A flexible cover keeps dust and fingers out of the opening where a robot hand's thumb leaves the palm. Datum: the thumb's upright swing axis; z from the wrist face, y outward along the thumb. The axis stands 28 mm to the thumb's side of the palm's middle, and 11.5 mm in front of the joint between the palm's two shells. The thumb points forward from the palm, turned 31.2° out to its side.

- Palm end: the opening runs from z = 20.8 to 75.5, with its inner edge 13.4 mm inboard of the axis. A recess 1 mm deep round it runs from z = 18 to 82 and 17.8 mm inboard. Bonded there, flush. Inboard is measured across the palm; on the outboard side the opening stops 5.5 mm in front of the shells' joint.
- Thumb end: bonded on a spigot of about 18.4 x 19.1 mm, 27.5 to 36.3 mm along the thumb from its bend axis. A key 1.8 mm wide stands on each side of the spigot. The bend axis is at y = 30.8, z = 55.2, and the thumb leans out 37°.
- The thumb swings -35 to +45° and bends -22 to +35° from this position.
- The mechanism inside is 27.6 mm wide at the bend axis.
- The cover must hardly load the drives.
- Dry indoor air, hand grease.
- 500 a year.

The cover has to follow 80° of swing and 57° of bend without loading the drives, so the length comes from folds and not from stretch. I mould it in chloroprene rubber, which stands grease and flexing, with a wall of 1 mm.

Two deep creases run round the body between the palm and the thumb. They store the length that the ends of both motions draw out.

The flange follows the palm's skin and is just under 1 mm thick, so it lies flush in its recess and gives a lapped bond round the opening. The cuff is a plain sleeve about 1 mm thick on the thumb's spigot, with a slot on each side that fits round a key there.

The price of deep creases is contact: the inner crease is narrower than the 27.6 mm mechanism, whose ears press it aside. The folds need a core and a slide in the mould, which is the dearest tooling I accept for this part.

The model, in CadQuery:

```python
"""Thumb boot. The origin is on the swing axis at the wrist face; z is up, y outward along the thumb.
PALM, BOOT_FLANGE and SWING_AT are in the palm's axes: x from its middle, y from the joint of its shells toward the back."""

import math
import cadquery as cq

GLUE = 0.05
DRAFT = 1.5
PAD_T = 1
PALM = [(12, 21, 14.2, 15.8, 3.5), (14, 26.5, 15.4, 16.2, 3.5), (18, 34, 17.7, 16.5, 3.6), (22, 37.8, 19.5, 16.6, 3.7), (28, 40, 20.3, 16.6, 3.8),
        (38, 41.7, 20.4, 16.6, 3.8), (55, 42.7, 20.4, 16.6, 3.8), (75, 42.9, 20.4, 16.6, 3.8), (95, 42.4, 20.4, 16.4, 4), (110, 41.6, 20.3, 15, 5),
        (124, 41.2, 20, 12.8, 6.5), (139, 41, 19.6, 9.2, 7)]
FRONT_FULLNESS = 2.7
BOOT_FLANGE = [(-48, 82), (-33, 82), (-21, 79.8), (-14, 73), (-10.8, 61), (-10.2, 49), (-10.8, 36), (-14, 25), (-21, 18.8), (-32, 18), (-48, 18)]  # x, z of the recess's edge
PAD_BACK = -0.8
SWING_AT = (-28, -11.5)
SWING_ANGLE = 31.2
BEND_AT, BEND_LEAN = (30.8, 55.2), 37  # out from the swing axis, and z
SLEEVE_HALF, SLEEVE_Y, SLEEVE_R = 10.3, (-9.7, 11.6), (3, 5.4)  # radii of the front and the back corners
SLEEVE_SPIGOT = 1
SLEEVE_FOOT = 27.5
SLEEVE_STEP = 36.3
SPIGOT_SHARPER = 1.1
SLEEVE_KEY_Y = 1.3
SLEEVE_KEY_W = 1.8
SLEEVE_KEY_END = 28.8
SLEEVE_KEY_ROOT_R = 1.2
BOOT = [(-5, 77.6, -5, 19.6, 16.2, 0, 3.2), (7.5, 77.6, 6.5, 19.6, 16.2, 4, 3.2), (11.3, 79.3, 10.5, 19.4, 20, 4.7, 3), (14.6, 80, 14.6, 21, 21.3, 5.2, 2.7),
        (16.5, 78.2, 17, 24, 19.8, 5.7, 2.7), (16.6, 70.2, 17.1, 28.2, 14, 5.8, 3.1), (17.9, 68, 18.7, 29.8, 12.8, 5.9, 3.4), (19.3, 69.8, 20.8, 29.4, 14.3, 6.1, 3.2),
        (19.9, 74, 24.4, 29.4, 18.4, 6.9, 2.7), (21.6, 75.4, 30, 31.4, 19.9, 7.5, 2.6), (23.2, 74, 33.2, 35.4, 18.7, 7.5, 2.6), (23.6, 70.2, 33.2, 39.8, 15.8, 6.1, 2.8),
        (24.9, 69, 34.8, 41.6, 15, 5, 2.9), (27.2, 72, 39.4, 44.8, 15.6, 3.5, 2.8), (31.4, 76.2, 45.9, 54.2, 14.2, 1.5, 3), (35.9, 80, 52.3, 64.2, 12, 0, 3.8),
        (39, 82.5, 56.2, 69.5, 10.6, 0, 4.6)]
BOOT_WALL, BOOT_RINGS, BOOT_RUN = 1, 77, 3


def belt(work, *wheels):
    """The outline of a belt that runs anticlockwise round wheels (u, v, radius); a negative radius is a hollow, 0 a corner."""
    spans = []
    for (u0, v0, r0), (u1, v1, r1) in zip(wheels, wheels[1:] + wheels[:1]):
        a = math.atan2(v1 - v0, u1 - u0) - math.asin((r1 - r0) / math.hypot(u1 - u0, v1 - v0))
        u, v = math.sin(a), -math.cos(a)
        spans.append(((u0 + u * r0, v0 + v * r0), (u1 + u * r1, v1 + v * r1)))
    work = work.moveTo(*spans[0][0])
    for (_, end), (after, _) in zip(spans, spans[1:] + spans[:1]):
        work = work.lineTo(*end)
        if math.dist(end, after) > 1e-6:
            work = work.tangentArcPoint(after, relative=False)
    return work.close()


def running(steps):
    """The running sum of the steps, from 0."""
    sums = [0]
    for step in steps:
        sums.append(sums[-1] + step)
    return sums


def reached(keys, key):
    """How many of the rising keys are not above key."""
    return sum(k <= key for k in keys)


def smooth(rows, count):
    """So many rows at even steps, on curves that pass through the given rows and never overshoot them."""
    steps = [math.dist(a[:4], b[:4]) for a, b in zip(rows, rows[1:])]
    rates = [[(v - u) / h for u, v in zip(a, b)] for a, b, h in zip(rows, rows[1:], steps)]
    slopes = [rates[0], *([2 * p * q / (p + q) if p * q > 0 else 0 for p, q in zip(a, b)] for a, b in zip(rates, rates[1:])), rates[-1]]
    starts, out = running(steps), []
    for i in range(count):
        s = i * starts[-1] / (count - 1)
        k = min(reached(starts, s), len(steps)) - 1
        t, h = (s - starts[k]) / steps[k], steps[k]
        out.append([(1 + 2 * t) * (1 - t) ** 2 * a + t * (1 - t) ** 2 * h * p + t * t * (3 - 2 * t) * b + t * t * (t - 1) * h * q
                    for a, b, p, q in zip(rows[k], rows[k + 1], slopes[k], slopes[k + 1])])
    return out


def between(rows, keys, key):
    """The row at key, where keys rise along the rows."""
    k = max(min(reached(keys, key), len(rows) - 1), 1)
    t = (key - keys[k - 1]) / (keys[k] - keys[k - 1])
    return [a + (b - a) * t for a, b in zip(rows[k - 1], rows[k])]


def arch(half, high, fullness, count, lean=0.0):
    """Points at even steps over half a superellipse, from +half to -half; lean is its draft."""
    fine = []
    for k in range(401):
        rise, side = math.sin(k * math.pi / 400) ** (2 / fullness) if 0 < k < 400 else 0, math.cos(k * math.pi / 400)
        fine.append(((half - lean * high * rise) * math.copysign(abs(side) ** (2 / fullness), side), high * rise))
    run = running(math.dist(a, b) for a, b in zip(fine, fine[1:]))
    return [between(fine, run, run[-1] * k / count) for k in range(count + 1)]


def ring(y0, z0, y1, z1, half, fall, fullness, inset=0.0):
    """Points round an oval section that spans from (y0, z0) to (y1, z1) in side view, starting at the latter."""
    centre, span = cq.Vector(0, (y0 + y1) / 2, (z0 + z1) / 2), cq.Vector(0, y1 - y0, z1 - z0)
    across, wide = span.normalized(), half - inset
    side = arch(span.Length / 2 - inset, wide, fullness, 14)
    return [centre + across * u + cq.Vector(x, 0, 0) + across.cross(cq.Vector(1, 0, 0)) * (fall * (x / wide) ** 2)
            for u, x in side[:-1] + [(u, -x) for u, x in side[:0:-1]]]


def loops_through(rings):
    return [cq.Wire.assembleEdges([cq.Edge.makeSpline(r, periodic=True, parameters=list(range(len(r) + 1)))]) for r in rings]


def from_palm(body):
    """The body, moved from the palm's axes to the boot's."""
    return body.translate((-SWING_AT[0], -SWING_AT[1], 0)).rotate((0, 0, 0), (0, 0, 1), SWING_ANGLE - 180)


def bent(body):
    """The body, moved from the sleeve's axes to the boot's."""
    return body.rotate((0, 0, 0), (1, 0, 0), -BEND_LEAN).translate((0, *BEND_AT))


PALM_ROWS = smooth(PALM, 43)


def palm_row(z, inset=0.0):
    """Half width and front depth at z, inset square to the skin."""
    keys = [r[0] for r in PALM_ROWS]
    row, below, above = (between(PALM_ROWS, keys, z + dz) for dz in (0, -1.5, 1.5))
    return [row[i] - inset * math.hypot(1, (above[i] - below[i]) / 3) for i in (1, 2)]


def palm_skin(inset=0.0):
    """The front half of the palm."""
    sections, lean = [], math.tan(math.radians(DRAFT))
    for z, *_ in PALM_ROWS:
        half, front = palm_row(z, inset)
        points = [cq.Vector(x, -y, z) for x, y in arch(half, front, FRONT_FULLNESS, 18, lean)]
        step = (points[1] - points[0]).Length
        ways = [cq.Vector(-lean, way, 0).normalized() * step for way in (-1, 1)]
        sections.append(cq.Wire.assembleEdges([
            cq.Edge.makeSpline(points, tangents=ways, parameters=list(range(19)), scale=False),
            cq.Edge.makeLine(points[-1], points[0]),
        ]))
    return cq.Workplane(obj=cq.Solid.makeLoft(sections))


def flange_view(inset=0.0):
    top, foot = BOOT_FLANGE[0][1], BOOT_FLANGE[-1][1]
    points = [(x - inset, z + inset * (top + foot - 2 * z) / (top - foot)) for x, z in BOOT_FLANGE]
    return (
        cq.Workplane("XZ", origin=(0, PAD_BACK, 0))
        .moveTo(*points[0])
        .lineTo(*points[1])
        .spline(points[2:-1], includeCurrent=True)
        .lineTo(*points[-1])
        .close()
    )


def boot_body(side):
    """The folded part of the boot as a solid, out to the outside (-1) or the inside (1) of its wall; it is lofted a few rings at a time."""
    rings, inset = [ring(*row) for row in smooth(BOOT, BOOT_RINGS)], side * BOOT_WALL / 2

    def normal(i, j):
        return (rings[i][(j + 1) % 28] - rings[i][j - 1]).cross(rings[i + 1][j] - rings[i - 1][j]).normalized()

    folds = [[p + normal(i, j) * inset for j, p in enumerate(r)] for i, r in enumerate(rings[1:-2], 1)]
    shift, lean = 0.5 if side > 0 else 0.0, math.radians(BEND_LEAN)
    past, short = cq.Vector(0, shift, 0), cq.Vector(0, shift * math.sin(lean), shift * math.cos(lean))
    wires = loops_through([[p - past for p in ring(*BOOT[0], inset)], *folds, [p - short for p in ring(*BOOT[-1], inset)]])
    skin = []
    for k in range(0, len(wires) - 1, BOOT_RUN):
        run = cq.Solid.makeLoft(wires[k:k + BOOT_RUN + 1])
        skin.append(max(run.Faces(), key=lambda f: len(f.Edges())))  # the side, without the ends
    ends = [cq.Face.makeFromWires(wires[0]), cq.Face.makeFromWires(wires[-1])]
    return cq.Workplane(obj=cq.Solid.makeSolid(cq.Shell.makeShell([ends[0], *skin, ends[1]])))


def sleeve_key(play=0.0):
    r, root = SLEEVE_KEY_W / 2 + play, SLEEVE_KEY_ROOT_R - play
    out, low = r + 0.12 + root, SLEEVE_STEP - SLEEVE_KEY_ROOT_R + 0.2
    side = [(out, low, -root), (out + 0.5, SLEEVE_STEP + 0.5, 0)]
    work = cq.Workplane("YZ", origin=(0, SLEEVE_KEY_Y, 0))
    return belt(work, (0, SLEEVE_KEY_END + SLEEVE_KEY_W / 2, r), *side, *[(-u, v, r) for u, v, r in side[::-1]])


def boot_flange():
    """The flange lies on the palm shell, in the recess round the opening."""
    return from_palm(palm_skin(-PAD_T).intersect(flange_view(0.1).extrude(30 + PAD_BACK)))


def sleeve_body(inset, bottom, top, sharper=0.0):
    """A length of the section of the thumb's hard sleeve, whose spigot carries the cuff, so far inside its skin."""
    half, front, back = SLEEVE_HALF - inset, SLEEVE_Y[0] + inset, SLEEVE_Y[1] - inset
    return (
        cq.Workplane(origin=(-half, front, bottom))
        .box(2 * half, back - front, top - bottom, centered=False)
        .edges("|Z and <Y").fillet(SLEEVE_R[0] - inset)
        .edges("|Z and >Y").fillet(SLEEVE_R[1] - inset - sharper)
    )


def boot_blank():
    return (
        boot_body(-1)
        .union(bent(sleeve_body(-0.1, SLEEVE_FOOT - 1.6, SLEEVE_STEP - 0.1, SPIGOT_SHARPER)))
        .union(boot_flange())
    )


def boot_rooms():
    """What the boot leaves free: the palm that its flange lies on, its hollow, and the sleeve's spigot and key."""
    behind = cq.Workplane(origin=(-60, PAD_BACK - 0.2, 0)).box(120, 30, 120, centered=False)
    return [
        from_palm(palm_skin(-GLUE)),
        from_palm(behind),
        boot_body(1),
        bent(sleeve_body(SLEEVE_SPIGOT - GLUE, SLEEVE_FOOT - 4, SLEEVE_STEP, SPIGOT_SHARPER)),
        bent(sleeve_key(0.1).extrude(30, both=True)),
    ]


boot = boot_blank()
for room in boot_rooms():
    boot = boot.cut(room)

result = boot
```
